- Main member of a trailing arm that carries one end of the rear axle on a 630 kg driverless mower.
- All positions are measured back from the arm's pivot axis, at pivot height.
- Front: a pivot block 39 mm wide and 44 high, whose rear face is at 22 mm.
- Rear: an upright clamp plate 40 mm wide and 96 high, whose front face is at 263 mm. The axle's centre is at 300.
- Inner side: a cross tube, 60 mm long along the arm and 40 high, butts on at 100 mm.
- Damper: its lower eye is 29 mm wide and sits at 225 mm, 42 above the axis, between two plates fixed to the arm's sides. It leans forward to a chassis eye at 80 mm, 118 above.
- Load at the axle, upward: 2.3 kN standing, 4.6 kN when one rear wheel hits a hole. The roll from that hit adds up to 5.8 kN, which the cross tube has to take over.
- 40 a year; outdoors.

The damper eye settles the width. With a 30 mm wide tube the two lug plates lie flat on its sides and make a fork with 1 mm of play, without spacers. The height of 40 mm matches the cross tube, so that joint can be welded along its full height.

The worst bending is at the cross tube's rear edge, 170 mm ahead of the axle, when one wheel hits a hole: at most 5.8 kN × 170 mm = 990 N m. A 30 × 40 × 4 tube has a section modulus of about 4,500 mm³, which gives about 220 MPa. S235 would be almost at its yield, so I take S355.

The piece is a length of stock tube sawn square to 241 mm, which fills the space between block and clamp plate. It has no holes. The jig holds the clamp plates in position while the frame is welded, so a plain saw cut is accurate enough.

The model, in CadQuery:

```python
"""Arm tube. x runs back from its front end, which lies 22 mm behind the arm's pivot axis; z is up from pivot height."""

import cadquery as cq

HEAVY_T = 12
ARM_L = 300
ARM_TUBE = (30, 40, 4)
ARM_EYE = (44, 39)
AXLE_SQ = 50
CLAMP = (40, 96, HEAVY_T)


def box_section(width, height, wall, length):
    """Hollow section about the x axis."""
    outer = cq.Workplane("YZ").rect(width, height).extrude(length).edges("|X").fillet(1.5 * wall)
    inner = (
        cq.Workplane("YZ")
        .rect(width - 2 * wall, height - 2 * wall)
        .extrude(length)
        .edges("|X")
        .fillet(0.5 * wall)
    )
    return outer.cut(inner)


ARM_END = ARM_L - AXLE_SQ / 2 - CLAMP[2]

result = box_section(*ARM_TUBE, ARM_END - ARM_EYE[0] / 2)
```
